- Half of a clamp that holds equipment on a drone's 40 mm arm tube: a motor controller or a radiator.
- Datum: the tube's axis. The equipment sits on one side of the tube; call it the top.
- Its two screw faces look down, 15 mm above the axis.
- M3 screws, 28 mm either side of the axis, enter from the strap's side.
- Load: equipment of about 1 kg on two fixings, so some 25 N per strap in a 5 g knock.
- Must not slip along a painted tube; vibration; rain.
- Must come off without taking the arm apart.
- 1,000 a year, ten per aircraft.

The strap is a U that goes round the tube from below, with an ear on each side for the M3 screws. It fits both kinds of equipment, because both offer the same two screw faces.

The ears end 14 mm above the axis, and the screw faces lie at 15 mm. That 1 mm gap matters: the screws run out of travel on the tube, not on the ears, so they always pull the strap tight.

The load is small, so stiffness and handling set the sizes: 3 mm round the tube, 4 mm in the ears, 10 mm wide. A 1.6 mm radius softens the corner under each ear, where the clamping force bends it.

The screws can do more harm than the load. Each pulls 6.5 mm outside the middle of its 3 mm leg, which yields at about 590 N, and an M3 at its usual 1.2 N m pulls some 2 kN: the ears would bend up and shut the gap. So tighten them to 0.25 N m only, with medium threadlocker against vibration. That gives about 420 N a screw and 195 MPa in the leg, against a yield of 276 MPa. The tube is gripped from above and below, so at a friction of 0.15 the clamp still holds some 250 N along it, ten times the load.

I profile it from 6061-T6 flat bar, drill the two 3.4 mm holes in a jig and paint it.

The model, in build123d:

```python
"""Tube strap."""

from build123d import *

CLEAR = {3: 3.4, 4: 4.5, 5: 5.5, 6: 6.6}
DOWN = (Align.CENTER, Align.CENTER, Align.MAX)
TUBE_D = 40
TUBE_R = TUBE_D / 2
EAR_Y = 28
STRAP_W = 10
STRAP_T = 3
STRAP_EAR_Z = 10
STRAP_EAR_T = 4
STRAP_HALF = 32


def sink(d, depth):
    Cylinder(d / 2, depth, align=DOWN, mode=Mode.SUBTRACT)


with BuildPart() as strap:
    with BuildSketch(Plane.YZ) as section:
        top = STRAP_EAR_Z + STRAP_EAR_T
        with Locations((0, TUBE_R)):
            SlotCenterToCenter(TUBE_D, TUBE_D + 2 * STRAP_T, rotation=90)
        with Locations((0, STRAP_EAR_Z + TUBE_R)):
            Rectangle(2 * STRAP_HALF, TUBE_D)
        with Locations((0, TUBE_R)):
            SlotCenterToCenter(TUBE_D, TUBE_D, rotation=90, mode=Mode.SUBTRACT)
        with Locations((0, top + TUBE_D)):
            Rectangle(2 * STRAP_HALF, 2 * TUBE_D, mode=Mode.SUBTRACT)
        fillet([v for v in section.vertices() if abs(abs(v.X) - TUBE_R - STRAP_T) < 0.01 and abs(v.Y - STRAP_EAR_Z) < 0.01], 1.6)
    extrude(amount=STRAP_W / 2, both=True)
    with Locations((0, -EAR_Y, top), (0, EAR_Y, top)):
        sink(CLEAR[3], STRAP_EAR_T)

result = strap.part
```
